A servo motor hangs from this part, which closes its drive end and carries the front bearing. Datum: shaft axis and mounting face; distances in mm, positive toward the motor.
- Machine: DIN 42948 form A, spigot 80 j6, four M6 screws at 45° on a 100 circle.
- Housing: 72 bore, 6.5 deep, joint face at 10; a 3 mm dowel stands out 5 at x 24, y -34.3.
- Four M4 bolts at x ±35, y ±24.5, put in from the machine side; heads 6.8 across and 4 high stay below the face.
- Bearing: 40 outside, from 8 to 20, with a 0.3 shim between it and its retaining ring; 400 N radial, 1400 N rearward, no creep.
- Shaft: 16 across, from a shoulder at 0 on which the machine's hub may stop; its retaining ring enters from the front, 23.6 across, and spreads beyond 5.
- Windings begin at 26. Width up to 100.
- 9.2 N m reaction; joint and bearing seat tight to IP64; 110 °C.
- 10,000 a year.

The part needs a thick flange, a deep hub and even walls between them. At 10,000 a year I die-cast it in A380 and turn the fits from both sides. The flange is 88 square and 10 thick, pocketed from behind. A 4 mm web and six 2.5 mm ribs carry the bearing hub, which ends at 25, short of the windings.

The bearing seat is 40 H7, with room for retaining compound that stops creep and closes the way round the ring. A shoulder holds the bearing in front. Behind it a 42.5 groove takes a retaining ring: 1400 N on 161 mm² of groove wall is 9 MPa.

The opening is 24 at its narrowest, so the shaft's ring just passes, then widens to 34 where it spreads. A 71.96 pilot with an O-ring groove enters the housing. The bolt heads sit in counterbores 4.5 deep, 0.5 below the face; these clip the spigot in four places. Its lower limit is 0.002 below that of j6, so the spigot as toleranced misses the brief. The drawing must go back to +0.012 and -0.007, and a spigot turned below 79.993 be rejected.

CAD program (CadQuery, mm):

```python
"""Front shield."""

from math import atan2, cos, degrees, hypot, radians, sin, tan
import cadquery as cq

FLANGE = 88
FLANGE_T = 10
FLANGE_CUT, FLANGE_R, FLANGE_CHAMFER = 7.5, 2, 0.4
SPIGOT_D = 80
SPIGOT_H, SPIGOT_CHAMFER = 3, 0.8
SPIGOT_RELIEF_W, SPIGOT_RELIEF_DEPTH = 1.5, 0.3
MOUNT_PCD, MOUNT_D = 100, 6.6
EDGE_BREAK = 0.3  # at both ends of the mounting holes, and at the mouths of the tie bolts' counterbores
RECESS_D, RECESS_FLOOR = 70, 2.7
BOSS_D, BOSS_FACE = 42, 1.5  # a hub that stops on the shaft's shoulder stays 1 mm or more off the boss
OPENING_D = 24
OIL_SEAT_D, OIL_SEAT_END = 25, 4  # for the optional oil seal, which this motor doesn't have
OPENING_END, OPENING_CHAMFER = 5, 0.7  # from the chamfer at its back on, the shaft's retaining ring has room to spread
STOCK = 0.5
FLANGE_DRAFT = 1.5
CORE_DRAFT = 2
WEB = 4
RIB = 2.5
CAST_R = 1.2
LEAD_IN = 0.5
BORE_D = 72
FIT_PLAY = 0.04
PILOT_D, PILOT_L, PILOT_BORE = BORE_D - FIT_PLAY, 6, 66
SEAL_GROOVE_D, SEAL_GROOVE_W, SEAL_AT = 69.7, 2, 3
DOWEL_AT = (24, -34.3)
DOWEL_D = 3
DOWEL_PLAY = 0.1
DOWEL_ROOM = 5.5
TIE_X, TIE_Y = 35, 24.5
TIE_HOLE = 4.3
TIE_SINK_D = 7.5
TIE_SINK = 4.5
FRONT_BEARING, FRONT_BEARING_AT = (17, 24.4, 40, 12), 8
FRONT_BEARING_END = FRONT_BEARING_AT + FRONT_BEARING[3]
FRONT_HUB_D, FRONT_HUB_END, FRONT_ROOM_D = 48, 25, 34
FRONT_SEAT_D = FRONT_BEARING[2] + 0.02  # H7; retaining compound fills the play, so the ring neither creeps nor lets water by
BORE_RING_T, BORE_GROOVE_D, BORE_GROOVE_W = 1.75, 42.5, 1.85  # DIN 472, 40
SHIM_T = 0.3
BORE_RING_AT = FRONT_BEARING_END + SHIM_T
BORE_GROOVE = (BORE_RING_AT + BORE_RING_T - BORE_GROOVE_W, BORE_RING_AT + BORE_RING_T)
TIE_PLACES = [(sx * TIE_X, sy * TIE_Y) for sy in (1, -1) for sx in (1, -1)]


def polar(radius, angle):
    return radius * cos(radians(angle)), radius * sin(radians(angle))


def lean(height, angle=CORE_DRAFT):
    return height * tan(radians(angle))


def circle_of(diameter, count, first=0):
    return [polar(diameter / 2, first + k * 360 / count) for k in range(count)]


MOUNT_PLACES = circle_of(MOUNT_PCD, 4, 45)


def outline(corners):
    """A closed outline through corners (u, v), or (u, v, radius) where it is rounded."""
    points = [corner[:2] for corner in corners]
    sketch = cq.Sketch().polygon(points + points[:1])
    for u, v, radius in (corner for corner in corners if len(corner) == 3):
        sketch = sketch.reset().vertices(cq.selectors.NearestToPointSelector((u, v, 0))).fillet(radius)
    return sketch.reset()


def turned(corners):
    """A solid turned about the Z axis, from the corners (radius, z) of half its section."""
    return cq.Workplane("XZ").placeSketch(outline(corners)).revolve(360, (0, 0, 0), (0, 1, 0))


def band(inner_d, outer_d, start, end):
    return turned([(inner_d / 2, start), (outer_d / 2, start), (outer_d / 2, end), (inner_d / 2, end)])


def drafted(sketch, start, end, angle, tip_r):
    """The faces of a sketch drawn down from z = start to end, narrowing by a draft angle; the far edges are rounded."""
    return (
        cq.Workplane("XY")
        .placeSketch(sketch)
        .extrude(start - end, taper=angle)
        .faces(">Z").edges().fillet(tip_r)
        .mirror("XY")
        .translate((0, 0, start))
    )


def drilled_hole(d, depth):
    """A blind hole from z = 0 toward -Z, with the drill's point."""
    point = d / 2 / tan(radians(70))
    return turned([(0, 0), (d / 2, 0), (d / 2, -depth), (0, -depth - point)])


RECESS_WALL_DRAFT = 8
FRONT_WEB_END = RECESS_FLOOR + WEB
FRONT_RIBS, RIB_DROP = 6, 2
FLANGE_RIM, FLANGE_RING_D, POCKET_FLOOR, BOSS_REACH, DOWEL_LUG_W = 3, 75.5, 3.5, 5.5, 5.6
SPIGOT_CONTOUR = [(SPIGOT_D / 2 - SPIGOT_CHAMFER, -SPIGOT_H), (SPIGOT_D / 2, SPIGOT_CHAMFER - SPIGOT_H), (SPIGOT_D / 2, 0)]
FRONT_SEAT_CONTOUR = [
    (FRONT_SEAT_D / 2 + LEAD_IN, FRONT_HUB_END), (FRONT_SEAT_D / 2, FRONT_HUB_END - LEAD_IN),
    (FRONT_SEAT_D / 2, FRONT_BEARING_AT), (FRONT_ROOM_D / 2, FRONT_BEARING_AT), (FRONT_ROOM_D / 2, OPENING_END),
    (OPENING_D / 2 + OPENING_CHAMFER, OPENING_END), (OPENING_D / 2, OPENING_END - OPENING_CHAMFER), (OPENING_D / 2, BOSS_FACE - 1)]


def flange_outline():
    return (
        cq.Sketch()
        .rect(FLANGE, FLANGE)
        .vertices().chamfer(FLANGE_CUT)
        .reset()
        .vertices().fillet(FLANGE_R)
        .reset()
    )


def flange_pockets():
    x, y = DOWEL_AT
    # the lug's round end runs smoothly into its sides
    lug_end = cq.selectors.BoxSelector((x - 3, y - 3, -1), (x + 3, y + 3, 1))
    return (
        cq.Sketch()
        .rect(FLANGE - 2 * FLANGE_RIM, 2 * (TIE_Y - BOSS_REACH))
        .rect(2 * (TIE_X - BOSS_REACH), FLANGE - 2 * FLANGE_RIM)
        .push([(x / 2, y / 2)])
        .slot(hypot(x, y), DOWEL_LUG_W, degrees(atan2(y, x)), mode="s")
        .reset()
        .circle(FLANGE_RING_D / 2, mode="s")
        .clean()
        .vertices(cq.selectors.InverseSelector(lug_end)).fillet(1.3)
        .reset()
    )


def hub_pockets(hub_r):
    pockets = cq.Sketch().circle(PILOT_BORE / 2).circle(hub_r, mode="s")
    # each bar makes two opposite ribs
    for k in range(FRONT_RIBS // 2):
        pockets = pockets.rect(PILOT_BORE + 1, RIB, k * 360 / FRONT_RIBS, mode="s")
    return pockets.clean().vertices().fillet(2).reset()


def front_shield_casting():
    front, back = -SPIGOT_H - STOCK, FLANGE_T + STOCK
    pilot_tip, hub_tip = FLANGE_T + PILOT_L + STOCK, FRONT_HUB_END + STOCK
    hub_root = FRONT_HUB_D / 2 + lean(hub_tip - pilot_tip)
    casting = (
        cq.Workplane("XY", origin=(0, 0, -STOCK))
        .placeSketch(flange_outline())
        .extrude(FLANGE_T + 2 * STOCK, taper=FLANGE_DRAFT)
    )
    casting = casting.union(turned([
        (0, front), (SPIGOT_D / 2 + STOCK, front), (SPIGOT_D / 2 + STOCK, back),
        (BORE_D / 2 + STOCK, back), (BORE_D / 2 + STOCK, pilot_tip),
        (hub_root, pilot_tip), (FRONT_HUB_D / 2, hub_tip), (0, hub_tip)]))
    # recess with its low boss
    casting = casting.cut(turned([
        (0, front), (RECESS_D / 2 + lean(STOCK, RECESS_WALL_DRAFT), front),
        (RECESS_D / 2 - lean(SPIGOT_H + RECESS_FLOOR, RECESS_WALL_DRAFT), RECESS_FLOOR, CAST_R),
        (BOSS_D / 2 + 0.5, RECESS_FLOOR, 0.8), (BOSS_D / 2 - 0.3, BOSS_FACE, 0.8), (0, BOSS_FACE)]))
    # pockets between hub and pilot leave ribs, which end below the pilot's tip
    casting = casting.cut(drafted(hub_pockets(hub_root), pilot_tip, FRONT_WEB_END, 3, CAST_R))
    casting = casting.cut(turned([
        (hub_root + 0.2, pilot_tip), (hub_root + 1, pilot_tip - RIB_DROP, 0.8),
        (PILOT_BORE / 2 - 1, pilot_tip - RIB_DROP, 0.8), (PILOT_BORE / 2 - 0.2, pilot_tip)]))
    # pockets in the flange's back keep the walls even
    return casting.cut(drafted(flange_pockets(), back, POCKET_FLOOR, 3, 0.6))


def edge_breaks(places, d):
    """The chamfers at the mouths of holes that run from z = 0 toward +Z."""
    cone = cq.Solid.makeCone(d / 2 + EDGE_BREAK, d / 2 - EDGE_BREAK, 2 * EDGE_BREAK)
    return cq.Workplane("XY").pushPoints(places).eachpoint(lambda place: cone.moved(place)).combine()


outside = FLANGE
# the counterbores' chamfers run out in the relief, and spare the spigot
sink_breaks = edge_breaks(TIE_PLACES, TIE_SINK_D).cut(
    cq.Workplane("XY", origin=(0, 0, -1)).circle((SPIGOT_D + SPIGOT_RELIEF_W) / 2).extrude(3))

shield = front_shield_casting()
shield = shield.cut(turned([(0, -SPIGOT_H), *SPIGOT_CONTOUR, (outside, 0), (outside, -5), (0, -5)]))
pilot_tip, clear = FLANGE_T + PILOT_L, PILOT_BORE / 2 - 1
shield = shield.cut(turned([
    (clear, pilot_tip), (PILOT_D / 2 - LEAD_IN, pilot_tip), (PILOT_D / 2, pilot_tip - LEAD_IN), (PILOT_D / 2, FLANGE_T),
    (outside, FLANGE_T), (outside, pilot_tip + 1), (clear, pilot_tip + 1)]))
seal_middle = FLANGE_T + SEAL_AT
shield = shield.cut(band(SEAL_GROOVE_D, BORE_D + 1, seal_middle - SEAL_GROOVE_W / 2, seal_middle + SEAL_GROOVE_W / 2))
shield = shield.cut(turned([
    (0, FRONT_HUB_END + 1), (clear, FRONT_HUB_END + 1), (clear, FRONT_HUB_END), *FRONT_SEAT_CONTOUR, (0, BOSS_FACE - 1)]))
shield = shield.cut(band(0, BORE_GROOVE_D, *BORE_GROOVE))
shield = shield.cut(band(0, OIL_SEAT_D, 0, OIL_SEAT_END))

flange_faces = shield.faces("|Z").filter(lambda face: abs(face.Center().z) < 0.01)
flange_face = max(flange_faces.vals(), key=lambda face: face.Area())
shield = shield.newObject(flange_face.outerWire().Edges()).chamfer(FLANGE_CHAMFER)
shield = shield.cut(band(SPIGOT_D, SPIGOT_D + 2 * SPIGOT_RELIEF_W, -1, SPIGOT_RELIEF_DEPTH))

mount_breaks = edge_breaks(MOUNT_PLACES, MOUNT_D)
shield = (
    shield.faces("<Z").workplane(origin=(0, 0, 0))
    .pushPoints(MOUNT_PLACES)
    .hole(MOUNT_D)
    .cut(mount_breaks)
    .cut(mount_breaks.mirror("XY").translate((0, 0, FLANGE_T)))
)
shield = (
    shield.faces("<Z").workplane(origin=(0, 0, 0))
    .pushPoints(TIE_PLACES)
    .cboreHole(TIE_HOLE, TIE_SINK_D, SPIGOT_H + TIE_SINK)
    .cut(sink_breaks)
)
shield = shield.cut(drilled_hole(DOWEL_D + DOWEL_PLAY, DOWEL_ROOM).translate((*DOWEL_AT, FLANGE_T)))

result = shield
```
